This part is the front of a gas barbecue and carries its controls. Millimetres: x from the middle, y forward, z up from the firebox rim.

- Fits between side walls at x ±313, whose edge runs from z −175 up to −45 at y 230, then slopes to y 198, z −16. M4 screws come through them at y 217, z −60, −116 and −160.
- Covers the space back to the firebox wall at y 149.
- Four valves behind it at x ±75 and ±225, z −116: 6 mm spindle, two M4 screws 15 mm to either side.
- Each 44 mm knob points up at off and turns by way of +x to full at 90 degrees and low at 180; these must be marked for good.
- Igniter with an M16 barrel at x 0, z −158.
- A 16 mm gas pipe leaves through the left side at y 207, z −138.
- Warm air must escape from behind the knobs.
- Outdoors; 20,000 a year.

I fold the front, the slope and the top from one 0.8 mm DC01 sheet, which follows the side walls' edge and ends 1 mm before the firebox wall. A 12 mm lip stiffens the bottom.

At each end a 20 mm flange lies against the side wall. It has three 6 mm holes for the collars of M4 weld nuts, so the screws need no spanner. The left flange would run into the gas pipe, so it has an 18 mm notch there.

Each valve gets a 10 mm hole for its spindle and two 4.5 mm screw holes. The marks are pierced, centred 27 mm from the spindle and so outside the knob's 22 mm radius. They can't wear off. With three like slots a cook could take low for off and leave the gas on, so each mark has its own shape: a 5 mm round hole for off, an upright flame 8 mm high and 5 mm wide for full, and one 5 mm high and 3 mm wide for low. The flames' tips are rounded to 0.5 mm, to spare the punches. The igniter's hole is 16.3 mm.

Warm air rises, so I put twelve 30 x 5 mm vents in the top. The sheet is pierced and blanked from coil, bent, and powder coated after the nuts are welded on.

The part in FreeCAD (millimetres):

```python
"""Control panel."""

import FreeCAD as App
import Part
from FreeCAD import Vector

SHEET = 0.8
THICK = 1.0
BEND_R = 1
FLANGE = 20
LIP = 12
M4_HOLE = 4.5
M4_NUT_HOLE = 6
STAND_OFF = 1  # gap between each side wall of the firebox and the cart's legs
SPAN = 315
BOX_X = SPAN - STAND_OFF
BOX_H = 175
INNER_X = BOX_X - THICK
BURNER_Z = -116
FRONT_STEP_Y = 148
BURNER_XS = (-225, -75, 75, 225)
FASCIA_Y, FASCIA_TOP, FASCIA_SHOULDER_Y, FASCIA_KNEE = 230, -16, 198, -45  # the cook's side
FASCIA_SCREW_Y, FASCIA_SCREW_ZS = FASCIA_Y - 13, (-60, -116, -160)  # on the left, the lower two also hold a bracket for the gas pipe
VENT_L, VENT_W, VENT_Y, VENT_PITCH, VENT_COUNT = 30, 5, 178, 45, 12  # let the warm air out from behind the knobs
VALVE_Y, VALVE_SCREW_X = FASCIA_Y - SHEET, 15
INLET_AT = 22
SPINDLE_D = 6
MANIFOLD_D = 16
MANIFOLD_DROP = 22
MANIFOLD_Y, MANIFOLD_Z, MANIFOLD_GAP = VALVE_Y - INLET_AT, BURNER_Z - MANIFOLD_DROP, MANIFOLD_D + 2
MARK_R = 27  # from the spindle to the middle of each mark
OFF_D = 5
FULL_H, FULL_W = 8, 5
LOW_H, LOW_W = 5, 3
FLAME_TIP_R = 0.5
IGNITER_Z = -158


def shifted(path, normal, by):
    """The corners of a path that runs so far to the left of path, with normal pointing up."""
    ways = [(b - a).normalize() for a, b in zip(path, path[1:])]
    lefts = [normal.cross(w) for w in ways]
    return [p + (m + n) * (by / (1 + m.dot(n))) for p, m, n in zip(path, lefts[:1] + lefts, lefts + lefts[-1:])]


def strip(points, along, t):
    """Sheet bent along points, on the left of them, and as wide as the vector along."""
    normal = Vector(along).normalize()
    outer, inner = shifted(points, normal, 0), shifted(points, normal, t)
    sheet = Part.Face(Part.makePolygon(outer + inner[::-1] + outer[:1])).extrude(along)
    for corners, radius in ((outer[1:-1], BEND_R + t), (inner[1:-1], BEND_R)):
        middles = [c + along * 0.5 for c in corners]
        bends = [min(sheet.Edges, key=lambda e: e.CenterOfMass.distanceToPoint(m)) for m in middles]
        sheet = sheet.makeFillet(radius, bends)
    return sheet


def flame(x, z, height, width):
    """The cutter for an upright flame through the front, centred on x and z."""
    foot_r, tip_r = width / 2, FLAME_TIP_R
    foot_z, tip_z = foot_r - height / 2, height / 2 - tip_r
    rise = (foot_r - tip_r) / (tip_z - foot_z)  # the straight sides run smoothly into both arcs
    out = (1 - rise**2) ** 0.5
    tip_right = Vector(x + tip_r * out, FASCIA_Y, z + tip_z + tip_r * rise)
    tip_left = Vector(x - tip_r * out, FASCIA_Y, z + tip_z + tip_r * rise)
    foot_left = Vector(x - foot_r * out, FASCIA_Y, z + foot_z + foot_r * rise)
    foot_right = Vector(x + foot_r * out, FASCIA_Y, z + foot_z + foot_r * rise)
    outline = Part.Wire([
        Part.Arc(tip_right, Vector(x, FASCIA_Y, z + height / 2), tip_left).toShape(),
        Part.LineSegment(tip_left, foot_left).toShape(),
        Part.Arc(foot_left, Vector(x, FASCIA_Y, z - height / 2), foot_right).toShape(),
        Part.LineSegment(foot_right, tip_right).toShape(),
    ])
    return Part.Face(outline).extrude(Vector(0, -SHEET, 0))


def front_hole(x, z, radius):
    """The cutter for a round hole through the front."""
    return Part.makeCylinder(radius, SHEET, Vector(x, FASCIA_Y, z), Vector(0, -1, 0))


def vent(x):
    """The cutter for a slot through the top, centred on x."""
    r, half = VENT_W / 2, (VENT_L - VENT_W) / 2
    a = Vector(x - half, VENT_Y - r, FASCIA_TOP)
    b = Vector(x + half, VENT_Y - r, FASCIA_TOP)
    c = Vector(x + half, VENT_Y + r, FASCIA_TOP)
    d = Vector(x - half, VENT_Y + r, FASCIA_TOP)
    outline = Part.Wire([
        Part.LineSegment(a, b).toShape(),
        Part.Arc(b, Vector(x + VENT_L / 2, VENT_Y, FASCIA_TOP), c).toShape(),
        Part.LineSegment(c, d).toShape(),
        Part.Arc(d, Vector(x - VENT_L / 2, VENT_Y, FASCIA_TOP), a).toShape(),
    ])
    return Part.Face(outline).extrude(Vector(0, 0, -SHEET))


x, y = INNER_X - BEND_R - SHEET, FASCIA_Y
section = [
    Vector(-x, y - LIP, -BOX_H),
    Vector(-x, y, -BOX_H),
    Vector(-x, y, FASCIA_KNEE),
    Vector(-x, FASCIA_SHOULDER_Y, FASCIA_TOP),
    Vector(-x, FRONT_STEP_Y + 2, FASCIA_TOP),
]
bottom, top = 3 - BOX_H, FASCIA_KNEE - 3
sides = [
    Vector(INNER_X, y - FLANGE, bottom),
    Vector(INNER_X, y, bottom),
    Vector(-INNER_X, y, bottom),
    Vector(-INNER_X, y - FLANGE, bottom),
]
panel = strip(section, Vector(2 * x, 0, 0), SHEET).fuse(strip(sides, Vector(0, 0, top - bottom), SHEET)).removeSplitter()

cutters = []
for bx in BURNER_XS:
    cutters.append(front_hole(bx, BURNER_Z, SPINDLE_D / 2 + 2))
    for dx in (-VALVE_SCREW_X, VALVE_SCREW_X):
        cutters.append(front_hole(bx + dx, BURNER_Z, M4_HOLE / 2))
    cutters.append(front_hole(bx, BURNER_Z + MARK_R, OFF_D / 2))  # pierced mark for off
cutters.append(front_hole(0, IGNITER_Z, 16.3 / 2))  # for the igniter's M16 x 1.5 barrel

for bx in BURNER_XS:  # pierced flames for full and low
    cutters.append(flame(bx + MARK_R, BURNER_Z, FULL_H, FULL_W))
    cutters.append(flame(bx, BURNER_Z - MARK_R, LOW_H, LOW_W))

screw_holes = [
    Part.makeCylinder(M4_NUT_HOLE / 2, 2 * (INNER_X + 1), Vector(-INNER_X - 1, FASCIA_SCREW_Y, z), Vector(1, 0, 0))
    for z in FASCIA_SCREW_ZS
]
manifold_gap = Part.makeBox(
    SHEET,
    MANIFOLD_GAP,
    MANIFOLD_GAP,
    Vector(-INNER_X, MANIFOLD_Y - MANIFOLD_GAP / 2, MANIFOLD_Z - MANIFOLD_GAP / 2),
)
manifold_gap = manifold_gap.makeFillet(3, [e for e in manifold_gap.Edges if e.BoundBox.XLength > SHEET / 2])
cutters += screw_holes + [manifold_gap]

cutters += [vent((i - (VENT_COUNT - 1) / 2) * VENT_PITCH) for i in range(VENT_COUNT)]

result = panel.cut(cutters)
Part.show(result)
```
